- This part carries a drone's motor inside a plastic housing.
- Datum: the motor's axis at its mounting face.
- Motor: foot 27 mm across, four M3 threads in a cross: two 8 mm from the axis at 45° and 225°, two 9.5 mm from it at 135° and 315°.
- The motor's shaft end stands 1.9 mm below the mounting face, with a turning clip 7 mm across.
- Housing: four 7 mm bosses with M2.5 threads at (±10, ±17).
- A circuit board lies 6 mm below the mounting face, and cooling air has to get past to it.
- Thrust 9.3 N upward, torque 0.14 N m.
- Damp air. 3,600 a year.

Everything this part joins is flat, so it is a flat plate, laser-cut from 5052-H32 sheet, tumbled and anodised against damp.

The thickness is 2 mm. That just contains the 1.9 mm of shaft end, and leaves 4 mm above the board for the motor's screw heads, which take 1.65 mm. An 8 mm hole gives the 7 mm clip 0.5 mm all round.

Strength is not the limit. As a beam over the 34 mm between bosses, 9.3 N gives 79 N mm. The middle section, 27 − 8 = 19 mm wide, sees about 6 MPa.

The outline is 27 × 41 mm, 3.5 mm beyond the boss centres, which matches the bosses' radius. Holes of 3.4 and 2.9 mm leave play for laser tolerance. Two slots of 10 × 4 mm outside the screw cross let air down to the board.

The part in CadQuery (millimetres):

```python
"""Motor seat. Its underside, on the bosses, is z = 0; the motor's mounting face is z = 2."""

import math
import cadquery as cq

M25_CLEAR = 2.7
M3_CLEAR = 3.2
CUT_PLAY = 0.2
SEAT_T = 2
SEAT_BOSS = (10, 17)
SEAT_RELIEF = 8
SEAT_EAR = 3.5
BASE_HOLES = [(8, 45), (9.5, 135), (8, 225), (9.5, 315)]  # the standard cross of M3 holes, 16 and 19 apart


def polar(r, angle):
    return r * math.cos(math.radians(angle)), r * math.sin(math.radians(angle))


x, y = SEAT_BOSS[0] + SEAT_EAR, SEAT_BOSS[1] + SEAT_EAR
seat = (
    cq.Workplane("XY")
    .box(2 * x, 2 * y, SEAT_T, centered=(True, True, False))
    .edges("|Z")
    .fillet(SEAT_EAR)
    .faces(">Z")
    .workplane(origin=(0, 0, 0))
    .pushPoints([(0, y - 6), (0, 6 - y)])
    .slot2D(10, 4)
    .cutThruAll()
    .pushPoints([(0, 0)])
    .hole(SEAT_RELIEF)
    .pushPoints([polar(*hole) for hole in BASE_HOLES])
    .hole(M3_CLEAR + CUT_PLAY)
    .rarray(2 * SEAT_BOSS[0], 2 * SEAT_BOSS[1], 2, 2)
    .hole(M25_CLEAR + CUT_PLAY)
)

result = seat
```
